A resolver's stator, 36.83 mm across, has to be pressed endwise on its seat, yet turn for setting the zero when the fastening is eased. Its rear face stands 0.2 mm proud of a ledge that has three M2.5 threads on a 43 mm circle, at 30°, 150° and 270° from horizontal; a 50 mm bore surrounds the ledge, and a spinning washer 16 mm across sits in the middle. With 1,000 motors a year at up to 120 °C, the hold must not relax.

One flat ring does both jobs. It bears on the resolver's rim all round, so the stator can be turned under it without slots or separate claws, and tightening three screws then holds it.

The ring is 1.5 mm thick, 49.5 mm outside to drop into the 50 mm bore, and 31 mm inside. That laps the rim by 2.9 mm and leaves the spinning washer well clear.

The resolver stands 0.2 mm proud of the ledge, so the ring touches it before the ledge and bends slightly as the screws go down. Hard 301 stainless springs rather than taking a set, and keeps pressing when hot.

The shape is flat, so it is laser-cut from strip and tumbled. At 1,000 a year it needs no die.

The model, in CadQuery:

```python
"""Resolver clamp. Presses the resolver's stator on its seat; with its screws eased, that turns to zero."""

import cadquery as cq

M25_CLEAR = 2.9
CLAMP_D, CLAMP_BORE, CLAMP_T, CLAMP_CIRCLE, CLAMP_ANGLE, CLAMP_SCREWS = 49.5, 31, 1.5, 43, 30, 3

result = (
    cq.Workplane("XY")
    .circle(CLAMP_D / 2)
    .circle(CLAMP_BORE / 2)
    .extrude(CLAMP_T)
    .cut(
        cq.Workplane("XY")
        .polarArray(CLAMP_CIRCLE / 2, CLAMP_ANGLE, 360, CLAMP_SCREWS)
        .circle(M25_CLEAR / 2)
        .extrude(CLAMP_T)
    )
)
```
